If the elbow runs away at full speed with 6 kg, something has to absorb 69 J before the outer arm hits the inner one elsewhere. That is this stop's job, and it may be used up in doing so. The customer then changes it from below, without opening the arm.

It hangs from the outer arm's underside, which is our datum. The cast floor there is at least 10.5 mm thick, with a pulley turning right behind it. The inner arm's flank passes from 7 mm below the datum downward, and strikes 23 to 29 mm below it. From first touch there are 20 mm of travel left. The blow also pushes the stop's tip towards the plastic nut housing beside it, which the boot would touch after about 11 mm. Keep the force under 10 kN, so that both arms survive.

A rubber boot, 1.5 mm thick, is glued over it; outside it measures 29 mm at the datum and 24.5 mm at its tip, 29 mm down. We need two per robot, 1,200 a year.

A peg that bends gives a nearly constant force over a long way, which a stiff block with a rubber cap can't in this space. S355 is soft enough to bend far without snapping, so it is left unhardened.

The neck is 13 mm thick. It turns fully plastic at 355 x 13³ / 6 = 130 N m; with the blow 21.5 mm from its weakest section, that is about 6 kN. As the steel hardens I expect up to 9 kN, and the 69 J spent in about 9 mm, some 2 mm short of the nut housing. That is still to be tested. Radii of 2 mm keep the neck's ends from cracking.

A 4 mm head, 22 mm across, fills the boot's tip and takes the blow.

The foot is 41 mm square and 5 mm thick. Its upper 3 mm lie in a pocket, which takes the shear off the screws. Four countersunk M5 x 12 on a 28 mm square enter from below and end 10 mm into the floor, short of the pulley. The piece is turned from bar, then the foot is milled.

The part in build123d (millimetres):

```python
"""Elbow stop, drawn tip up: z = 0 is the outer arm's underside, and z runs down from there."""

import math
from typing import NamedTuple
from build123d import *

PITCH = {3: 0.5, 4: 0.7, 5: 0.8, 6: 1.0, 8: 1.25, 10: 1.5}
CLEAR = {3: 3.4, 4: 4.5, 5: 5.5, 6: 6.6, 8: 9, 10: 11}


def tan(degrees):
    return math.tan(math.radians(degrees))


def corners_of(dx, dy, x=0, y=0):
    return [(x + i * dx, y + j * dy) for i, j in ((1, 1), (-1, 1), (-1, -1), (1, -1))]


def above(z, x=0):
    return Plane((x, 0, z), (1, 0, 0), (0, 0, 1))


def outline(points):
    """A face through corners (x, y) or (x, y, radius)."""
    face = Face(Wire.make_polygon([p[:2] for p in points]))
    for x, y, r in (p for p in points if len(p) > 2):
        face = face.fillet_2d(r, [face.vertices().sort_by_distance((x, y, 0))[0]])
    return face if face.normal_at().Z > 0 else -face


def box_outline(length, width, r, x=0, y=0):
    return outline([(*p, r) for p in corners_of(length / 2, width / 2, x, y)])


def chamfered(profile):
    """A lathe profile of (r, z) or (r, z, chamfer), with its chamfers drawn out."""
    points = []
    for k, p in enumerate(profile):
        ends = (profile[k - 1], profile[(k + 1) % len(profile)])
        points += [p] if len(p) == 2 else [tuple(v + (w - v) * p[2] / math.dist(p[:2], q[:2]) for v, w in zip(p[:2], q)) for q in ends]
    return points


def turn(profile, at=(0, 0, 0), mode=Mode.ADD):
    """Revolves a lathe profile about an upright axis."""
    revolve(Pos(at) * (Plane.XZ * outline(chamfered(profile))), Axis(at, (0, 0, 1)), mode=mode)


def prism(face, z0, z1, taper=0, mode=Mode.ADD):
    """Extrudes a face from z0 to z1; a positive taper narrows it on the way."""
    start = face.moved(Pos(0, 0, z0))
    start = start if z1 > z0 else -start
    if taper:
        end = Face(face.outer_wire().offset_2d(-abs(z1 - z0) * tan(taper))).moved(Pos(0, 0, z1))
        loft([start, end if z1 > z0 else -end], ruled=True, mode=mode)
    else:
        extrude(start, abs(z1 - z0), mode=mode)


class Holes(NamedTuple):
    """Holes that go into a face. kind: "drill", "tap" or "ream". sink: a counterbore's diameter and depth."""
    face: Plane
    places: list
    d: float
    depth: float
    kind: str = "drill"
    blind: bool = False
    sink: tuple = (0, 0)

    @property
    def drill_d(self):
        return round(self.d - PITCH[self.d], 1) if self.kind == "tap" else round(self.d - 0.2, 1) if self.kind == "ream" else self.d

    @property
    def drill_depth(self):
        return self.depth + self.blind * (3 * PITCH[self.d] if self.kind == "tap" else 1.5 if self.kind == "ream" else 0)

    def seats(self, out=0):
        """Where a screw's head bears, so far out from the face or the counterbore's floor."""
        return [self.face.location * Pos(x, y, out - self.sink[1]) for x, y in self.places]

    def threads(self):
        return [{"male": False, "d": self.d, "pitch": PITCH[self.d], "from": at.position, "to": (at * Pos(0, 0, -self.depth)).position} for at in self.seats()]


def drill(*patterns):
    for h in patterns:
        r, core = h.d / 2, h.drill_d / 2
        mouth = [(h.sink[0] / 2, 0), (h.sink[0] / 2, -h.sink[1]), (r, -h.sink[1])] if h.sink[0] else [(r, 0)]
        pilot = [(core, -h.depth), (core, -h.drill_depth)] if h.blind and core < r else []
        shape = [(0, 0), *mouth, (r, -h.depth), *pilot, (0, -h.drill_depth - h.blind * core / tan(59))]
        cutter = Solid.revolve(Plane.XZ * outline(shape), 360, Axis.Z)
        with Locations(*(h.face.location * Pos(x, y) for x, y in h.places)):
            add(cutter, mode=Mode.SUBTRACT)


BUFFER_FOOT, BUFFER_FOOT_CORNER, BUFFER_FOOT_SINK, BUFFER_BOLTS = 41, 6.5, 3, corners_of(14, 14)  # each stop's square foot lies in a pocket
BUFFER_CONE, BUFFER_WALL = (29, 24.5, 29), 1.5  # the boot's cone: its diameters at z = 0 and at the tip, and the tip's z; the boot itself starts on the foot
FOOT_PROUD, NECK_D, NECK_ROUND, PEG_HEAD = 2, 13, 2, 4
COUNTERSUNK_HEAD = (11.2, 3.1)  # ISO 10642 M5


def buffer_radius(z, inset):
    """So far inside the boot's skin; z runs down from the outer arm's underside."""
    wide, narrow, length = BUFFER_CONE
    return (wide + (narrow - wide) * z / length) / 2 - inset


def buffer_profile(inset):
    tip = BUFFER_CONE[2] - inset
    return [(0, FOOT_PROUD), (buffer_radius(FOOT_PROUD, inset), FOOT_PROUD), (buffer_radius(tip, inset), tip, 0.6), (0, tip)]


NECK_END = BUFFER_CONE[2] - BUFFER_WALL - PEG_HEAD
PEG_HEAD_R = buffer_radius(NECK_END, BUFFER_WALL)
ELBOW_PEG = [(0, FOOT_PROUD), (PEG_HEAD_R, FOOT_PROUD), (PEG_HEAD_R, NECK_END), *buffer_profile(BUFFER_WALL)[2:]]
ELBOW_STOP_HOLES = Holes(above(FOOT_PROUD), BUFFER_BOLTS, CLEAR[5], FOOT_PROUD + BUFFER_FOOT_SINK)


def elbow_stop_foot():
    return box_outline(BUFFER_FOOT, BUFFER_FOOT, BUFFER_FOOT_CORNER)


neck = outline([(NECK_D / 2, FOOT_PROUD, NECK_ROUND), (NECK_D, FOOT_PROUD), (NECK_D, NECK_END), (NECK_D / 2, NECK_END, NECK_ROUND)])
with BuildPart() as stop:
    prism(elbow_stop_foot(), -BUFFER_FOOT_SINK, FOOT_PROUD)
    turn(ELBOW_PEG)
    revolve(Plane.XZ * neck, Axis.Z, mode=Mode.SUBTRACT)
    drill(ELBOW_STOP_HOLES)
    for x, y in BUFFER_BOLTS:
        turn([(0, 0), (COUNTERSUNK_HEAD[0] / 2, 0), (0, -COUNTERSUNK_HEAD[0] / 2)], (x, y, FOOT_PROUD), Mode.SUBTRACT)

result = stop.part
```
